In a 3D printer's print head, this shaft takes torque from a gear and pushes 1.75 mm filament down into the nozzle. Positions are along the shaft, from the motor's face.

- Bearings 3 × 7 × 3 mm at 2 to 5 and 18.7 to 21.7. Their inner rings are 4.3 mm outside.
- Gear: bore 5.00 mm, 4 mm wide, at 5.5 to 9.5. Peak torque 0.35 N m.
- Filament passes square to the shaft at 14.5. A free roller presses it on with 44 N; with no filament, the roller's surface rests 5.1 mm from the shaft's axis.
- Push on the filament: 45 N, about 100 rev/min, both ways.
- Free radius from 10.2 to 17.7: 4.3 mm.
- Some filaments are abrasive. The shaft must come out whole for cleaning.
- 20 a year.

Grip and wear matter most here, so the drive wheel is part of the shaft: nothing can slip between them. It is turned and knurled from 16MnCr5 and case hardened, after which journals and gear seat are ground.

The wheel is 8 mm across, with a knurled groove 7.4 mm in diameter at 14.5. From groove to resting roller is 5.1 − 3.7 = 1.4 mm, so 1.75 mm filament lifts the roller and is always under spring load. The groove's sloping sides keep it centred.

The gear seat is 5.02 mm. A 0.02 mm press over 4 mm holds several newton metres, so no key is needed. The wheel's larger diameter is the gear's shoulder.

The journals are 3 mm. Small 4.2 mm collars touch only the bearings' inner rings. Roller and filament together load the shaft with 63 N. The rear bearing takes about 44 N, and 44 × 1.5 / 2.65 = 25 MPa at the journal's root is low.

CAD program (build123d, mm):

```python
"""Drive shaft."""

from functools import cache
from build123d import *

PRESS = 0.02
FRONT_T = 5
GEAR_W = 4
GEAR_Y = 5.5
DRIVE_D, DRIVE_ROOT, DRIVE_SEAT, JOURNAL_D = 8, 7.4, 5, 3
BEARING_W = 3
FILAMENT_Y = 14.5
LEVER_ROOM = 18.7
ADD = Mode.ADD


def outline(points):
    """A sketch through points (a, b), or (a, b, corner radius)."""
    with BuildSketch() as sketch:
        Polygon(*[p[:2] for p in points], align=None)
        for a, b, radius in (p for p in points if len(p) == 3):
            fillet(sketch.vertices().sort_by_distance((a, b, 0))[0], radius)
    return sketch.sketch


def turned(points, at=Plane.XY, mode=ADD):
    """Revolves an outline of (radius, z) about the z axis of at."""
    revolve(at * (Plane.XZ * outline(points)), Axis(at.origin, at.z_dir), mode=mode)


def drive_shaft_profile():
    """Journal, gear seat, drive wheel with its knurled groove, journal; z is the distance from the motor's face. The knurl is drawn smooth"""
    pin, seat, wheel, root, collar = JOURNAL_D / 2, (DRIVE_SEAT + PRESS) / 2, DRIVE_D / 2, DRIVE_ROOT / 2, 2.1
    start, end, back = FRONT_T - BEARING_W, LEVER_ROOM + BEARING_W, LEVER_ROOM
    return [(0, start), (pin - 0.3, start), (pin, start + 0.3), (pin, FRONT_T), (collar, FRONT_T), (seat, GEAR_Y), (seat, GEAR_Y + GEAR_W), (wheel, GEAR_Y + GEAR_W),
            (wheel, FILAMENT_Y - 1.3), (root, FILAMENT_Y - 0.7), (root, FILAMENT_Y + 0.7), (wheel, FILAMENT_Y + 1.3), (wheel, back - 1), (collar, back - 0.5), (collar, back), (pin, back), (pin, end - 0.3), (pin - 0.3, end), (0, end)]


@cache
def make_drive_shaft():
    with BuildPart() as shaft:
        turned(drive_shaft_profile())
    return shaft.part


result = make_drive_shaft()
```
